Design the lid that closes a pool robot's sealed motor box from below, 8,000 a year. Its datum is the box's flat flange face, 114 x 290 mm; depths count downward. An O-ring of 3 mm cord lies in the box's own groove, 2.3 mm deep, on a path of 90.6 x 266.6 mm. The box's mouth inside that is 83.9 mm wide. Fourteen bosses take 3.5 mm screws: at x ±52 and y 0, ±58 and ±116, and at x ±36 and y ±140. The lid also carries the control board, 76 x 82 x 1.6 mm, with holes 66 x 72 mm apart, centred at y -76; a gearmotor hangs to 4 mm above the datum there. Below, a screen passes at depth 22 mm in the middle and 18 mm at 36 mm to either side. The robot works 5 m deep in chlorinated water.

The board does not fit above the flange face, as only 4 mm is free under the gearmotor. So the lid is a tray with its floor at 10 mm depth. The board stands on 3 mm posts, which leaves about 9 mm between it and the motor, and its plugs are in reach when the lid is off. Any leak collects under it first.

Five metres of water press with 49 kPa, and they press the lid on to its seal, so the screws only have to squeeze the cord by 0.7 mm.

The floor spans 79 mm and is 3 mm thick, in PP with 30% glass for stiffness in water. Eight ribs 3 mm deep, 29 mm apart, nearly double its stiffness and hold the bow to about 1 mm; with free edges their tips see about 40 MPa. They reach 16 mm depth and the board's screw posts 17.3 mm, clear of the screen. A 2.5 mm lip centres the lid in the box's mouth.

The part in CadQuery (millimetres):

```python
"""Motor box lid. A shallow tray. It carries the board, whose plugs lie open when the lid is lifted on the slack of the leads; water that gets in reaches the board's leak pads first.
z is the height above the pool floor: the box's flange face is at z = 86, and a depth below it is 86 - z."""

import cadquery as cq

DRAFT = 0.6
BOX_W = 88
BOX_L = 264
BOX_WALL = 3
BOX_H = 86
BOX_FLANGE = (114, 290, 4)
BOX_LID_T = 3
WELL_H = 76
BOX_SCREWS = [(x, y) for x in (-52, 52) for y in range(-116, 117, 58)] + [(x, y) for x in (-36, 36) for y in (-140, 140)]
BOARD_AT = -76
BOARD_HOLES = (66, 72)
BOARD_H = WELL_H + 3


def level(z):
    return cq.Workplane("XY", origin=(0, 0, z))


def prism(w, h, r, z0, z1, draft, inset=0):
    """A rounded rectangle, moved inward by inset, extruded from z0 to z1, narrowing on the way by its draft."""
    profile = cq.Sketch().rect(w - 2 * inset, h - 2 * inset).vertices().fillet(r - inset)
    return level(z0).placeSketch(profile).extrude(z1 - z0, taper=draft)


def pegs(d, z0, z1, spots):
    """Round pins or holes from z0 to z1, narrowing on the way by their draft."""
    return level(z0).pushPoints(spots).circle(d / 2).extrude(z1 - z0, taper=DRAFT)


def board_spots():
    return [(x * BOARD_HOLES[0] / 2, y * BOARD_HOLES[1] / 2) for x in (-1, 1) for y in (-1, 1)]


under, floor, tray = BOX_H - BOX_LID_T, WELL_H - BOX_LID_T, (BOX_W, BOX_L, 10)
posts = [(x, y + BOARD_AT) for x, y in board_spots()]

lid = prism(*BOX_FLANGE[:2], 9, BOX_H, under, 1)
lid = lid.union(prism(*tray, under, floor, 1, 1.3).faces("<Z").edges().fillet(3))

# a lip that centres it in the box, and ribs against the water's pressure
lid = lid.union(prism(*tray, BOX_H, BOX_H + 2.5, 8, BOX_WALL - 0.7))
lid = lid.cut(prism(*tray, BOX_H + 2.5, WELL_H, 1, BOX_WALL + 1.2).faces("<Z").edges().fillet(1))
ribs = level(floor).pushPoints([(0, y) for y in range(-87, 117, 29)]).rect(BOX_W - 14, 2).extrude(-3, taper=1)
lid = lid.union(ribs)

lid = lid.union(pegs(6.2, WELL_H, BOARD_H, posts)).union(pegs(6.2, floor, BOARD_H - 10.3, posts))
lid = lid.cut(pegs(2.4, BOARD_H, BOARD_H - 8.5, posts))
lid = lid.cut(level(under).pushPoints(BOX_SCREWS).circle(3.9 / 2).extrude(BOX_LID_T))

result = lid
```
